Each end of a mower's antenna tower needs a panel that closes the upright end and the underside of the short wing beyond it. From the middle of the tower's foot, the upright's outer face is at 327 mm. It stands over the edge of a lid, which is flat out to 323.5 mm and then bends down with an outside radius of 4 mm; the tower's foot is bedded on non-setting sealant. At 105 mm high the wing begins, and rises outwards at 13°. The front and rear skins are 157 mm apart inside; at the tip they join in a half circle of 78.5 mm inside radius, centred 401 mm out. An antenna of 0.4 kg stands above that centre. The wing's underside also takes a small bulkhead aerial at one end, and a breather at the other, both for a 6.6 mm hole. The tower stands outdoors, and 400 ends are required yearly.

Upright and underside could be two plates, but a single fold saves a weld in a corner that is awkward to grind. The part is 1.5 mm DC01, laser cut 157 mm wide and bent once through 77°.

The tip needs care. The skins form a half circle seen from above, but the panel meets them at 13°. Its end is therefore half an ellipse, 80.6 mm long and 157 mm wide, so that the weld gap stays even all round.

The 6.6 mm hole is 12 mm out from the fold, clear of the bend and close to the upright. It lies on the part's centre line, so the same piece serves both ends when turned round. The panel is welded in along its edges, which makes the wing a closed box under the antenna, and is coated with the tower.

The upright is cut off level with the lid's top, so the lid's bend leaves a gap under it, of 0.5 mm at its inner face and 2.1 mm at its outer one. The bead of sealant must fill this along the whole 157 mm, or rain gets into the tower.

The model, in CadQuery:

```python
"""Tower end. The upright end and the underside of a wing."""

import math
import cadquery as cq


def sin(degrees):
    return math.sin(math.radians(degrees))


def cos(degrees):
    return math.cos(math.radians(degrees))


def polar(radius, degrees):
    return radius * cos(degrees), radius * sin(degrees)


SKIN = 1.5
CLEAR = {3: 3.4, 4: 4.5, 5: 5.5, 6: 6.6, 8: 9, 10: 11, 12: 13.5}  # ISO 273 medium
TOWER_R = 80
TOWER_HALF = 327
WING_Z = 105
WING_SLOPE = 13
ANTENNA_X = 401
WHIP_OUT = 12

WING_UNDERSIDE = cq.Plane(
    origin=(TOWER_HALF, 0, WING_Z),
    xDir=(cos(WING_SLOPE), 0, sin(WING_SLOPE)),
    normal=(-sin(WING_SLOPE), 0, cos(WING_SLOPE)),
)

half, reach = TOWER_R - SKIN, (ANTENNA_X - TOWER_HALF) / cos(WING_SLOPE)

# Sharp corners of the folded sheet in (x, z)
run, rise = polar(reach, WING_SLOPE)
inner = (TOWER_HALF, WING_Z)
outer = (TOWER_HALF - SKIN, WING_Z + SKIN * cos(WING_SLOPE) / (1 + sin(WING_SLOPE)))
tip = (TOWER_HALF + run, WING_Z + rise)
tip_top = (tip[0] - SKIN * sin(WING_SLOPE), tip[1] + SKIN * cos(WING_SLOPE))

# Inside radius of the fold: one thickness
end = (
    cq.Workplane("XZ")
    .polyline([(TOWER_HALF, 0), inner, tip, tip_top, outer, (TOWER_HALF - SKIN, 0)])
    .close()
    .extrude(half, both=True)
    .edges("|Y")
    .edges(cq.selectors.NearestToPointSelector((inner[0], 0, inner[1])))
    .fillet(SKIN)
    .edges("|Y")
    .edges(cq.selectors.NearestToPointSelector((outer[0], 0, outer[1])))
    .fillet(2 * SKIN)
)

# Round end of the wing: a circle when seen from above
wing_end = (
    cq.Workplane(WING_UNDERSIDE)
    .moveTo(reach, -half)
    .ellipseArc(half / cos(WING_SLOPE), half, -90, 0)
    .ellipseArc(half / cos(WING_SLOPE), half, 0, 90)
    .close()
    .extrude(SKIN)
)

whip_hole = (
    cq.Workplane(WING_UNDERSIDE)
    .moveTo(WHIP_OUT, 0)
    .circle(CLEAR[6] / 2)
    .extrude(SKIN)
)

result = end.union(wing_end).cut(whip_hole)
```
